- The swinging jaw of a hand clamp: a linkage pushes on it near its pivot, and its far end presses a swivelling pad on the work.
- Datum: its own pivot, mm, y toward the tip, +x toward the work.
- Pivot pin 6.85 diameter at (0, 0), 9.6 kN. Drive pin, the same size, at (−32.5, 4.5), 8.4 kN.
- Both pins are held in cheeks 6.5 apart, between which the jaw must turn freely.
- Pad pin, 5.85 mm, at (−26.5, 96.5), 2 kN toward −x. The shoe's flat back is 9 from the pin; the pad must tilt 25° toward the throat and 10° the other way, then stop.
- Return spring hooks on near (−14, −6.4): 0.9 wire, loop 4.2 inside, 32 N.
- Flanges must enter 50 past the pad's centre.
- 20,000 a year; spatter, dust.

The jaw has to pass round a flange and fit between cheeks 6.5 mm apart, so I blank it from 6 mm C45 strip. That leaves 0.25 mm a side, or 0.15 mm where the fixed jaw's rivets draw the cheeks in.

The limb is about 20 mm wide where it bends in toward the pins. There it sees 2000 × 75 / 400 = 375 MPa, and the hollow edge raises this to around 500. Hardened to 42 HRC, it yields at about 1100 MPa.

The two pin bores are 7 mm, for 0.15 mm of play. They are drilled and reamed in the same jig as the pad's hole, which keeps the linkage's lengths true.

A 4.2 mm spring loop can't close round 6 mm of steel. The eye is therefore milled from both sides to a 2.5 mm web, with sloping walls.

Two rounded corners at the tip stop the pad at 28° toward the throat and 19° outward. Tumbling and phosphating finish it.

The model, in OpenSCAD:

```openscad
// Moving jaw.

$fn = 96;

A = [0, 0];
B = [-32.5, 4.5];
MOVING_TIP = [-26.5, 96.5];
EYE = [-14, -6.4];  // the spring's hole in the moving jaw
JAW_T = 6;
PIVOT_D = 7;
PAD_PIVOT_D = 6;
TIP = [[2.5, -8, 3], [5, 7, 2], [-2, 12, -6]];  // from a pad's pivot; its two corners end the pad's tilt
EYE_D = 4;
EYE_WEB = 2.5;
EYE_FLAT_D = 10;
EYE_SLOPE = 45;
MOVING_JAW = [
    [each A, 9.5], [-36.5, -36, 60], [-25, 43.5, -17], [-30, 76, -9.5],
    for (t = TIP) [MOVING_TIP.x + t.x, MOVING_TIP.y + t.y, t.z],
    [-33, 76, 24], [-33.5, 38.5, 28], [-51, 4.5, -10], [each B, 7.5], [each EYE, 4.6], [-5, -15, -6]
];

sink = (JAW_T - EYE_WEB) / 2;
rim = EYE_FLAT_D / 2 + sink * tan(EYE_SLOPE);
arc_step = 1;  // degrees per facet of the outline
eps = 0.01;

// The angle, seen from both centres, at which the tangent from arc p to arc q touches.
function tangent_angle(p, q) =
    atan2(q.y - p.y, q.x - p.x) - acos((p.z - q.z) / norm([q.x - p.x, q.y - p.y]));

function wrap(angle) = angle - 360 * floor(angle / 360);

// Points along an arc [x, y, r]; a negative r runs clockwise.
function arc_points(arc, from, to) =
    let (
        turn = sign(arc.z),
        sweep = turn * wrap(turn * (to - from)),
        steps = max(1, ceil(abs(sweep) / arc_step))
    )
    [for (i = [0 : steps])
        let (a = from + sweep * i / steps)
        [arc.x + arc.z * cos(a), arc.y + arc.z * sin(a)]];

// The closed outline of the arcs and the tangents between them.
module outline(arcs) {
    n = len(arcs);
    polygon([
        for (i = [0 : n - 1])
            let (
                before = arcs[(i + n - 1) % n],
                arc = arcs[i],
                after = arcs[(i + 1) % n]
            )
            each arc_points(arc, tangent_angle(before, arc), tangent_angle(arc, after))
    ]);
}

module hole(at, d) {
    translate(at)
        cylinder(h = JAW_T + 2 * eps, d = d, center = true);
}

module eye_sink() {
    translate([EYE.x, EYE.y, EYE_WEB / 2])
        cylinder(h = sink + eps, r1 = EYE_FLAT_D / 2, r2 = rim + eps * tan(EYE_SLOPE));
}

module moving_jaw() {
    difference() {
        linear_extrude(height = JAW_T, center = true)
            outline(MOVING_JAW);

        for (p = [A, B])
            hole(p, PIVOT_D);
        hole(MOVING_TIP, PAD_PIVOT_D);
        hole(EYE, EYE_D);

        // thinned from both sides for the spring's hook
        eye_sink();
        mirror([0, 0, 1])
            eye_sink();
    }
}

moving_jaw();
```
